- Ends the rotation of a robot's turret if control fails, by striking a buffer on the fixed base.
- Datum: the turret's underside, on the pocket's centreline; radii are from the turning axis.
- The turret is of ductile iron and has a pocket open downward and outward: 68 wide, 28 high, 10 mm corner radii, back wall at radius 140, about 16 deep. M10 threads lie ±22 across, 15 above the datum, and run 19 deep, through the wall.
- The buffer is 36 wide, spans radii 132 to 157, and has its top 9 below the datum. The iron lug inside it tops out at 13 below.
- Blow: 50 kN sideways, from either side.
- The turret must keep 165 degrees of travel each way from opposite the buffer.
- Room: nothing lower than 45 below the datum; the fixed drum has radius 132.
- Dusty shop air; 300 pieces a year.

A 50 kN blow on a small piece calls for steel, so the dog is C45, milled from 30 mm plate and blackened.

It is a T. The head fills the pocket with 0.04 mm of play at each side, so a wall takes the sideways push. Two M10 screws hold the dog in. Their heads sit in 12 mm counterbores.

The blow also tips the dog. It acts about 35 mm below the middle of the head's flanks: 50,000 × 35 = 1,750 N m. The flanks touch the iron over only about 15 × 16 mm, far too little for that, and on the side that tips down only a screw would hold the head up. Over the 44 mm between the screws it would make 40 kN on each, or 690 MPa of shear on an M10's 58 mm²; even class 12.9 yields at about 630 MPa. So a hardened steel sleeve sits round each screw, 16 mm outside, 11 mm inside and 16 mm long, half in the dog's back and half in the pocket's back wall. It carries the 40 kN at 380 MPa of shear and 310 MPa of pressure on the iron. That can dent the iron at the hole's edge, so the dog comes out for a look after a full blow.

The dog's holes for the sleeves are 16.2 mm wide. The 0.1 mm of play all round leaves the sideways push to the walls, if the holes in both pieces lie within 0.03 mm of their places. They are 8.5 mm deep, so that no sleeve holds the dog off the wall. The turret's designer is asked for the other halves: two holes of 16 mm H7, 8 mm deep, round the M10 threads. Behind them 11 mm of thread is left, which M10 × 40 screws fill. The dog must not be fitted without its sleeves.

The tongue reaches 38 mm below the turret and overlaps the iron lug by 25 mm in height. It is 32 mm wide, which lets the turret turn about 166 degrees before contact. The force acts about 20 mm below the start of the root fillet: 50,000 × 20 / (30 × 32² / 6) = 195 MPa, below the yield of normalised C45. The root has 6.5 mm fillets. The head's upper corners are rounded to 10.5 mm, so that they clear the pocket's 10 mm radii.

CAD program (CadQuery, mm):

```python
"""Stop dog. X runs outward from the turning axis and Z up from the base's underside; the turret's underside, the datum, lies at z = 216."""

import cadquery as cq

CLEAR = {3: 3.4, 4: 4.5, 5: 5.5, 6: 6.6, 8: 9, 10: 11, 12: 13.5}
FIT = 0.04  # play between the head and each wall of its pocket

CYCLOID_42_FLANGE = (23, 43)
J1_OUTPUT = 173  # height at which the reducer that carries the turret stands
DISC_LOW = J1_OUTPUT + CYCLOID_42_FLANGE[1]
DOG_FACE = 140
DOG_Z = 231
DOG_SPOTS = [(-22, 0), (22, 0)]
DOG_HALF, DOG_THICK, DOG_LOW, DOG_HEAD, DOG_TOP = 16, 30, 178, 34, 244
DOG_SIDE = [(DOG_HALF, DOG_LOW, 3), (DOG_HALF, DISC_LOW + 1, 6.5), (DOG_HEAD - FIT, DISC_LOW + 1, 1), (DOG_HEAD - FIT, DOG_TOP - FIT, 10.5)]
DOG_OUTLINE = DOG_SIDE + [(-u, v, r) for u, v, r in reversed(DOG_SIDE)]
# A hardened sleeve round each screw, 16 across and 16 long, keeps the dog from tipping; its other half sits 8 deep in the turret
SLEEVE_SEAT = (16.2, 8.5)  # diameter, depth

dog = (
    cq.Workplane("YZ", origin=(DOG_FACE, 0, 0))
    .polyline([(u, v) for u, v, r in DOG_OUTLINE])
    .close()
    .extrude(DOG_THICK)
)
for u, v, r in DOG_OUTLINE:
    corner = (DOG_FACE + DOG_THICK / 2, u, v)
    dog = dog.edges(cq.selectors.NearestToPointSelector(corner)).fillet(r)

# Counterbored screw holes, from the outer face
dog = (
    dog.copyWorkplane(cq.Workplane("YZ", origin=(DOG_FACE + DOG_THICK, 0, DOG_Z)))
    .pushPoints(DOG_SPOTS)
    .cboreHole(CLEAR[10], 17, 12)
)

sleeve_seats = (
    cq.Workplane("YZ", origin=(DOG_FACE, 0, DOG_Z))
    .pushPoints(DOG_SPOTS)
    .circle(SLEEVE_SEAT[0] / 2)
    .extrude(SLEEVE_SEAT[1])
)

result = dog.cut(sleeve_seats)
```
